- Lower bearing of a model servo's output.
- A hardened steel spindle, 1.42 mm across, turns in it, at 84 rpm at most and back and forth within half a turn.
- A 2.0 mm collar on the spindle stands on its upper face and passes on any push on the output.
- It sits in a plastic boss: a blind hole 3.0 mm across and 3.15 mm deep, open at the top, with a 1.8 mm hole through the floor for the spindle.
- The upper face must lie level with the mouth of the hole.
- Side load up to 45 N at stall. Greased once, never serviced.
- It must not creep out of the plastic.
- 100,000 a year.

A slow, greased spindle needs no ball bearing: 45 N on 1.42 × 3.15 mm is 10 MPa, which brass carries. C360 turns cleanly, so the bush is turned and drilled from bar with its thrust face outward, then reamed to 1.45 mm for 0.03 mm of running play.

It is 3.15 mm long, so it stands on the floor of the hole and ends level with the mouth. A push from the collar then goes straight into the floor.

The body is 3.03 mm across, a light press in the 3.0 mm hole. Plastic relaxes, so the grip does not rest on that alone. A barb rises to 3.1 mm over a 0.4 mm ramp and drops to a 2.8 mm neck behind it, where the plastic can close in. The lower end is tapered to start straight.

The part in CadQuery (millimetres):

```python
"""Deck bush. z = 0 is its lower end, on the floor of the hole; BUSH_Z and DECK_Z are the heights of that floor and of the hole's mouth above the bottom of the servo."""

import cadquery as cq

LOW_SEAM_Z = 7.3
CASE_FIT = 0.05
LEAD_IN = 0.3
DECK_Z = 14.8
BUSH_FLOOR = 0.8
SPINDLE_BORE = 1.45
BUSH_D = 3.03
BARB_D, BARB_L, BARB_DEPTH, BARB_NECK_D = 3.1, 0.4, 1.6, 2.8
CHAMFER = 0.1
POT_H = 3.5
POT_Z = LOW_SEAM_Z + CASE_FIT + POT_H
BUSH_Z = POT_Z + BUSH_FLOOR
BUSH_L = DECK_Z - BUSH_Z

BARB_Z = BUSH_L - BARB_DEPTH
BUSH_OUTLINE = [(BUSH_D / 2 - CHAMFER, 0), (BUSH_D / 2, LEAD_IN), (BUSH_D / 2, BARB_Z - BARB_L), (BARB_D / 2, BARB_Z), (BARB_NECK_D / 2, BARB_Z),
                (BARB_NECK_D / 2, BARB_Z + BARB_L / 2), (BUSH_D / 2, BARB_Z + 1.5 * BARB_L), (BUSH_D / 2, BUSH_L)]

bush = (
    cq.Workplane("XZ")
    .polyline([
        (SPINDLE_BORE / 2, 0),
        *BUSH_OUTLINE,
        (SPINDLE_BORE / 2 + CHAMFER / 2, BUSH_L),
        (SPINDLE_BORE / 2, BUSH_L - CHAMFER / 2),
    ])
    .close()
    .revolve(360, (0, 0, 0), (0, 1, 0))
)

result = bush
```
